A gearbox must accept a servo motor with a plain shaft and let it go again. This part joins that shaft to the sun gear and stays in the gearbox when the motor leaves.

Positions from the motor's face, negative toward the output:
- Motor shaft: 22 h6, no key, ends at -70.
- Bearing 30 × 55 × 13 from -74 to -61, its inner ring to be fixed both ways.
- Sun gear: 12.025 mm shank, 11 mm long, its collar seating at -83.
- Free room: 67 mm diameter from -56 to -8.
- Tool access: a 10 mm hole from the side at -41, its line passing 17 mm from the axis.
- 6 N m peak, reversing without slip; 3,000 rpm, so balance matters.
- 3,000 a year.

With no key on the motor shaft, the torque must go by friction, and one side hole allows one screw. The rear end is therefore a 48 mm hub with a 1.5 mm slit and an M6 bolt across it, 17 mm off the axis under the hole. A cross slit frees the jaws from the rest of the shaft. About 10 kN in the bolt grips about 0.12 × 10,000 × 0.022 = 26 N m.

The part is turned from C45. The 22.02 mm socket runs to -71.5, which leaves 1.5 mm beyond the motor shaft. A 12 mm bore ahead of it takes the sun's shank as a press fit. The bearing seat and both bores are ground in one holding, so sun and motor share a line.

The bearing sits between a 36 mm shoulder and a circlip groove. The groove lies ahead of the socket, where the wall is thick. A flat on the hub, roughly opposite the slit, offsets the metal lost to slits and bolt notch.

The part in FreeCAD (millimetres):

```python
"""Input shaft. z = 0 at the clamp bolt, which lies at -41 from the motor's face; +Z points toward the motor."""

import FreeCAD as App
import Part
from FreeCAD import Vector
from math import acos, sin, tan

LEAD = 0.5                      # lead-in chamfer
ROOT = -0.5                     # radius at the root of a turned shoulder
SEAT = 0.01                     # k5 bearing seats lie this much over the bore
CLEAR = {3: 3.4, 4: 4.5, 5: 5.5, 6: 6.6, 8: 9}
B6006 = (30, 55, 13)
SHAFT_CLIP = {25: (23.9, 1.2, 1.3), 30: (28.6, 1.5, 1.6)}                           # DIN 471: groove, thickness, groove width
MOTOR_SHAFT_D = 22
INPUT_BEARING_AT = -74
CLAMP_AT, CLAMP_OFFSET = -41, 17
HUB_D, HUB_END, HUB_START = 48, 8, -14
INPUT_FRONT, INPUT_SEAT_AT = -42, INPUT_BEARING_AT - CLAMP_AT
SLIT_W, CROSS_SLIT_AT, BOLT_SEAT, BOLT_NOTCH_W = 1.5, -8, 8, 12
BALANCE_FLAT, BALANCE_ANGLE = 20.4, 77.5      # from the axis, and from +X: this flat balances slits, notch and bolt
SHANK_D = 12
SOCKET_FLOOR = -30.5
INPUT_OUTSIDE = [(B6006[0] + SEAT, INPUT_FRONT, 1), (B6006[0] + SEAT, INPUT_SEAT_AT + B6006[2], -0.8), (36, INPUT_SEAT_AT + B6006[2]),
                 (36, HUB_START, -2), (HUB_D, HUB_START, LEAD), (HUB_D, HUB_END, LEAD)]
INPUT_BORE = [(MOTOR_SHAFT_D + 0.02, HUB_END, LEAD), (MOTOR_SHAFT_D + 0.02, SOCKET_FLOOR, ROOT), (SHANK_D, SOCKET_FLOOR), (SHANK_D, INPUT_FRONT, LEAD)]
INPUT_GROOVE = (SHAFT_CLIP[30][0], INPUT_SEAT_AT - SHAFT_CLIP[30][2], SHAFT_CLIP[30][2])


def contour(points):
    """A turned outline with its corners broken, as (point, centre) in radius and z; with a centre, an arc leads to the point."""
    at, out = [Vector(0, p[0] / 2, p[1]) for p in points], []
    for k, point in enumerate(points):
        size = point[2] if len(point) > 2 else 0
        if not size:
            out.append((at[k], None))
            continue
        back, on = (at[k - 1] - at[k]).normalize(), (at[(k + 1) % len(at)] - at[k]).normalize()
        half = acos(back.dot(on)) / 2
        leg = size if size > 0 else -size / tan(half)
        out += [(at[k] + back * leg, None), (at[k] + on * leg, None if size > 0 else at[k] + (back + on).normalize() * (-size / sin(half)))]
    return out


def section(points):
    """The half section inside a closed turned outline, on the YZ plane."""
    path = contour(points)
    edges = []
    for (a, _), (b, centre) in zip(path, path[1:] + path[:1]):
        if centre is not None:
            middle = centre + ((a + b) * 0.5 - centre).normalize() * (a - centre).Length
            edges.append(Part.Arc(a, middle, b).toShape())
        elif (b - a).Length > 1e-6:
            edges.append(Part.LineSegment(a, b).toShape())
    return Part.Face(Part.Wire(edges))


def groove(size, skin):
    """The half section of a groove (diameter, from z, width) in a round face of diameter skin."""
    d, z, width = size
    out = skin + (skin - d)
    return section([(d, z), (d, z + width), (out, z + width), (out, z)])


ORIGIN, AXIS = Vector(0, 0, 0), Vector(0, 0, 1)

shaft = section(INPUT_OUTSIDE + INPUT_BORE).revolve(ORIGIN, AXIS, 360)
shaft = shaft.cut(groove(INPUT_GROOVE, B6006[0]).revolve(ORIGIN, AXIS, 360))

# the slit, and the cross slit that frees the clamp's jaws
shaft = shaft.cut(Part.makeBox(SLIT_W, HUB_D, HUB_D, Vector(-SLIT_W / 2, -HUB_D, CROSS_SLIT_AT)))
shaft = shaft.cut(Part.makeBox(2 * HUB_D, HUB_D, SLIT_W, Vector(-HUB_D, -HUB_D, CROSS_SLIT_AT - SLIT_W)))
for d, way in ((6, 1), (CLEAR[6], -1)):
    shaft = shaft.cut(Part.makeCylinder(d / 2, HUB_D / 2, Vector(0, -CLAMP_OFFSET, 0), Vector(way, 0, 0)))

# the notch for the bolt's head
r = BOLT_NOTCH_W / 2
low, high = Vector(-BOLT_SEAT, -CLAMP_OFFSET, -r), Vector(-BOLT_SEAT, -CLAMP_OFFSET, r)
outer_low, outer_high = Vector(-BOLT_SEAT, -HUB_D, -r), Vector(-BOLT_SEAT, -HUB_D, r)
notch = Part.Wire([
    Part.Arc(low, Vector(-BOLT_SEAT, -CLAMP_OFFSET + r, 0), high).toShape(),
    Part.LineSegment(high, outer_high).toShape(),
    Part.LineSegment(outer_high, outer_low).toShape(),
    Part.LineSegment(outer_low, low).toShape(),
])
shaft = shaft.cut(Part.Face(notch).extrude(Vector(-HUB_D / 2, 0, 0)))

flat = Part.makeBox(HUB_D, HUB_D, HUB_D, Vector(BALANCE_FLAT, -HUB_D / 2, -HUB_D / 2))
flat.rotate(ORIGIN, AXIS, BALANCE_ANGLE)
shaft = shaft.cut(flat)

result = shaft
Part.show(result)
```
